Two plates of a light drone must be held 25 mm apart by four posts. Design the post.

- Upper plate 3 mm thick, lower plate 2 mm, each with a 2.2 mm hole on the post's axis.
- M2 x 7 button-head screws come in from both outer faces and are undone for service.
- A landing on one corner may put 10 N along a single post.
- Wires, boards and a USB plug pass close by, so it should be slim: 4 mm across at most.
- Every gram counts. Damp hands and grass must not corrode it.
- 20,000 posts a year.

The screws govern this part, not the load. Round the M2 thread, a 3.5 mm bar leaves a 0.75 mm wall and 6.5 mm² of metal, so 10 N gives only 1.5 MPa.

It is turned from 7075 aluminium, whose strength suits small threads that are undone often. A post weighs about 0.55 g; in steel it would be 1.5 g. Anodising guards it against damp.

Each end is threaded 6 mm deep and drilled to 7.5 mm. The upper screw enters by 7 - 3 = 4 mm and the lower by 7 - 2 = 5 mm, so neither runs out of thread. The middle 10 mm stays solid. Small 0.2 mm chamfers at the ends remove burrs from the outer rims. The mouths of the threads are countersunk to 2.2 mm across at 90°, 0.1 mm wider than the thread all round: at a sharp mouth, the burr that the tap raises can keep a face from sitting flat on its plate. The plates' holes are 2.2 mm too, so the countersinks take nothing from the faces that bear.

The part in build123d (millimetres):

```python
"""Standoff."""

from build123d import *

POST_H = 25
M2 = 2
M2_PITCH = 0.4
POST_D, POST_CHAMFER, POST_THREAD, POST_DRILL = 3.5, 0.2, 6, 7.5
POST_MOUTH = 2.2  # the countersink of each thread, as wide as the plates' holes
BASE = (Align.CENTER, Align.CENTER, Align.MIN)

with BuildPart() as post:
    Cylinder(POST_D / 2, POST_H, align=BASE)
    chamfer(post.edges().filter_by(GeomType.CIRCLE), POST_CHAMFER)
    for end in (Plane.XY, Plane.XY.offset(POST_H).reverse()):
        with Locations(end):
            Cylinder(M2 / 2, POST_THREAD, align=BASE, mode=Mode.SUBTRACT)
            Cylinder((M2 - M2_PITCH) / 2, POST_DRILL, align=BASE, mode=Mode.SUBTRACT)
            Cone(POST_MOUTH / 2, 0, POST_MOUTH / 2, align=BASE, mode=Mode.SUBTRACT)  # 90 degrees

result = post.part
```
